Two safety laser scanners look out under the deck of a mobile robot, hanging head down through openings in a sheet-metal tray. This bracket carries one scanner, so we need 400 a year.

Heights are from the tray's upper face, distances from the scanner's axis toward its back.
- The scanner weighs 0.67 kg. Its mounting face is at 49 mm, with four M5 threads at -14 and 36 mm, each 22 mm to either side.
- Its body is 86 mm wide and reaches back to 55 mm. The edges round its mounting face have a 2 mm chamfer, which clears a bend of 3 mm inside radius.
- The tray has two M4 nuts at 72 mm, 30 mm to either side.
- A plate closes the space at 56 mm, and screw heads must stay below it.

Allow for 5 g from thresholds. The scan plane has to stay level. Everything is screwed from above, in a dry indoor space.

The scanner's threads are high and the tray's nuts are low and behind it, so the bracket is a Z: a top over the scanner, a wall down its back and a foot on the tray. It is laser-cut from 3 mm DC01, bent twice and zinc-plated.

The wall's inner face is at 56 mm, 1 mm behind the scanner. The top's upper face comes to 52 mm, which leaves 4 mm under the plate for low button heads.

At 5 g the scanner pulls with 33 N, about 46 mm from the wall. That is 1.5 N m on a section 72 mm wide, or 14 MPa. Strength is therefore ample, and the 3 mm is there for stiffness. The 72 mm width leaves 6 mm from the centres of the foot holes to the edge.

Holes are 5.5 mm for the M5 screws and 4.5 mm for the M4. All heads face up.

The part in build123d (millimetres):

```python
"""Scanner bracket. The scanner hangs under it; +x points into the robot"""

from math import cos, radians, sin, tan
from build123d import *

BAND_Z = 260
SCANNER_Z = 233
SCANNER_H = 80
PAN_T = 3
SHEET_T = 2
TRAY_Z = BAND_Z + SHEET_T
TRAY_FLOOR = TRAY_Z + SHEET_T
SCANNER_BACK, SCANNER_FEET, SCANNER_SCREWS = 55, ((72, -30), (72, 30)), ((-14, -22), (-14, 22), (36, -22), (36, 22))
CLEAR = {3: 3.4, 4: 4.5, 5: 5.5, 6: 6.6, 8: 9}


def upright(heading, across=0):
    """An upright plane that runs toward heading (degrees about z), so far to the left of the origin."""
    c, s = cos(radians(heading)), sin(radians(heading))
    return Plane((-across * s, across * c, 0), x_dir=(c, s, 0), z_dir=(s, -c, 0))


def bent(plane, path, t, r):
    """Section of a bent sheet: path is one of its faces, the metal lies to the left, r is the inside radius."""
    points, faces = [Vector(p) for p in path], []
    ways = [(b - a).normalized() for a, b in zip(points, points[1:])]
    left = [Vector(-w.Y, w.X) for w in ways]
    for shift in (0, t):
        at, edges = points[0] + left[0] * shift, []
        for k, corner in enumerate(points[1:-1]):
            turn = 1 if ways[k].cross(ways[k + 1]).Z > 0 else -1
            radius = r + t if turn > 0 else r
            centre = corner - ways[k] * radius * tan(radians(ways[k].get_angle(ways[k + 1])) / 2) + left[k] * turn * radius
            arc = [centre - n * (turn * radius - shift) for n in (left[k], (left[k] + left[k + 1]).normalized(), left[k + 1])]
            edges += [Edge.make_line(at, arc[0]), Edge.make_three_point_arc(*arc)]
            at = arc[2]
        faces += [*edges, Edge.make_line(at, points[-1] + left[-1] * shift)]
    ends = [Edge.make_line(points[k], points[k] + left[k] * t) for k in (0, -1)]
    return plane * Face(Wire(faces + ends))


back, top = SCANNER_BACK + 1, SCANNER_Z + SCANNER_H - TRAY_FLOOR
with BuildPart() as part:
    extrude(bent(upright(0), [(-24, top), (back, top), (back, 0), (back + 28, 0)], PAN_T, PAN_T), 36, both=True)
    for points, d in ((SCANNER_SCREWS, CLEAR[5]), (SCANNER_FEET, CLEAR[4])):
        with Locations(*points):
            Hole(d / 2)

result = part.part
```
